Each end of a stretcher trailer's axle needs a stub for its wheel, 300 a year in all. The axle is a steel tube, 32 mm outside and 27 mm inside, and the stub becomes a permanent part of it.

The datum is the tube's end; positions run outward. The wheel's hub has two 25 x 52 x 15 ball bearings, from 28 to 43 mm and from 68 to 83 mm, with a spacer between their inner rings. A lip seal for a 32 mm shaft runs from 17 to 24 mm. Outside the second bearing comes a washer 5 mm thick with a 16.5 mm bore, and the hub's cap begins at 112 mm.

The wheel must come off whole by undoing one nut, which also clamps the inner rings.

In a bump one wheel can take 3,000 N, acting at 68 mm. There are no springs. The trailer works in mud.

Because the stub is welded into the axle, I turn it from S355, which welds readily and is strong enough here. A 26.7 mm plug goes 35 mm into the tube and lines it up. A 2 mm chamfer at the tube's end makes room for the weld.

Outside the tube the body is 32 mm, so the seal runs directly on it. It steps down to 25 mm at 28 mm out, and that shoulder takes the nut's clamping force through the bearings and spacer. Bending at the step is 3,000 x 40 = 120 Nm, or 78 MPa. At the tube's end it is 204 Nm. The plug is loose in the tube, so the weld carries all of that: a ring 32 mm outside and 28 mm inside, at 153 MPa. S355 yields at 355 MPa.

The bearing seat ends 3 mm inside the outer bearing's face, so the washer presses on the ring and not on the stub. The bearings' bores are 24.990 to 25.000 mm. A press seat of 25.006 mm would grip the rings by 0.006 to 0.016 mm, and the wheel would need a puller. So the seat is 25 g6, which is 24.980 to 24.993 mm: the rings have up to 0.020 mm of play and are at worst 0.003 mm tight, and the wheel comes off by hand once the nut is undone. The nut's clamping force keeps them from creeping round the seat. An M16 thread follows a 13 mm relief and ends at 111 mm, just inside the cap.

The model, in CadQuery:

```python
"""Spindle. Z runs outward from the middle of the axle; the tube's end is at Z = 318."""

import cadquery as cq

B6205 = (25, 52, 15)
AXLE_D = 32
AXLE_WALL = 2.5
AXLE_Y = 318
TRAILER_BEARINGS = (346, 386)


def half_section(points):
    """Radii and heights, to be revolved about Z."""
    return cq.Workplane("XZ").polyline(points).close()


PLUG_R, SPINDLE_R, SPINDLE_STEP = AXLE_D / 2 - AXLE_WALL - 0.15, B6205[0] / 2 - 0.007, TRAILER_BEARINGS[1] + B6205[2] - 3  # g6 under the bearings
SPINDLE = [(PLUG_R - 1, AXLE_Y - 35), (PLUG_R, AXLE_Y - 34), (PLUG_R, AXLE_Y), (AXLE_D / 2 - 2, AXLE_Y), (AXLE_D / 2, AXLE_Y + 2), (AXLE_D / 2, TRAILER_BEARINGS[0] - 0.5), (AXLE_D / 2 - 0.5, TRAILER_BEARINGS[0]),
           (SPINDLE_R, TRAILER_BEARINGS[0]), (SPINDLE_R, SPINDLE_STEP - 0.8), (SPINDLE_R - 0.8, SPINDLE_STEP), (6.5, SPINDLE_STEP), (6.5, SPINDLE_STEP + 4), (8, SPINDLE_STEP + 4), (8, SPINDLE_STEP + 29.5), (6.5, SPINDLE_STEP + 31)]  # M16 end

spindle = half_section([(0, SPINDLE[0][1]), *SPINDLE, (0, SPINDLE[-1][1])]).revolve(360, (0, 0, 0), (0, 1, 0))

result = spindle
```
